In the fixed base under a patrol robot's turning camera head, a small slip ring of 25 g carries the wires, and this plate, below a hollow spindle, holds its fixed body on the pan axis. The body is 15.5 mm in diameter and goes up through the plate into the spindle's 16.5 mm bore, which turns round it; its 2 mm flange lies underneath, with two holes for M2 × 4 screws at 11 mm to either side of the axis. Two posts with M3 threads end 22 mm to either side and 22 behind the axis, the spindle turns 1 mm above the level of the posts' ends, and a motor's flat side stands 10.3 mm in front of the axis. The space is dry, the only load is the slip ring's slight drag, and 150 are needed a year.

With the spindle turning 1 mm above, nothing may stand up from this plate. So it is flat, lies under the posts' ends, and takes all its screws from below.

The slip ring's screws reach 2 mm past its flange. A 2 mm plate, tapped M2, gives them five turns and lets them end flush with the top. Thinner sheet would let them stick out toward the spindle. The drag is so small that stiffness doesn't matter.

The outline follows the fixings. It is 30 mm wide at the front, where it stops 10 mm from the axis, just short of the motor, and spreads to 56 mm at the posts. The middle hole is 15.8 mm, a close fit that centres the body, and the post holes are 3.4 mm.

I laser-cut it from 5052 aluminium and tap it in a jig. In a dry housing it needs no coating.

The part in CadQuery (millimetres):

```python
"""Slip ring plate."""

import cadquery as cq

CLEAR = {1.6: 1.8, 2: 2.4, 3: 3.4, 4: 4.5, 5: 5.5, 6: 6.6, 8: 9}
SLIP_D = 15.5
SLIP_PITCH = 22
SLIP_POSTS = (22, 22)
SLIP_PLATE_T = 2

SLIP_TAPS = [(-SLIP_PITCH / 2, 0), (SLIP_PITCH / 2, 0)]


def make_slip_ring_plate():
    x, y = SLIP_POSTS
    plate = (
        cq.Workplane("XY")
        .polyline([(-15, -10), (15, -10), (x + 6, y - 4), (x + 6, y + 6), (-x - 6, y + 6), (-x - 6, y - 4)])
        .close()
        .extrude(SLIP_PLATE_T)
    )
    plate = plate.edges("|Z and (not <Y)").fillet(4)
    plate = plate.edges("|Z and <Y").fillet(3)
    return (
        plate
        .faces(">Z").workplane(origin=(0, 0, 0)).hole(SLIP_D + 0.3)
        .faces(">Z").workplane(origin=(0, 0, 0)).pushPoints([(-x, y), (x, y)]).hole(CLEAR[3])
        .faces(">Z").workplane(origin=(0, 0, 0)).pushPoints(SLIP_TAPS).hole(2)
    )


result = make_slip_ring_plate()
```
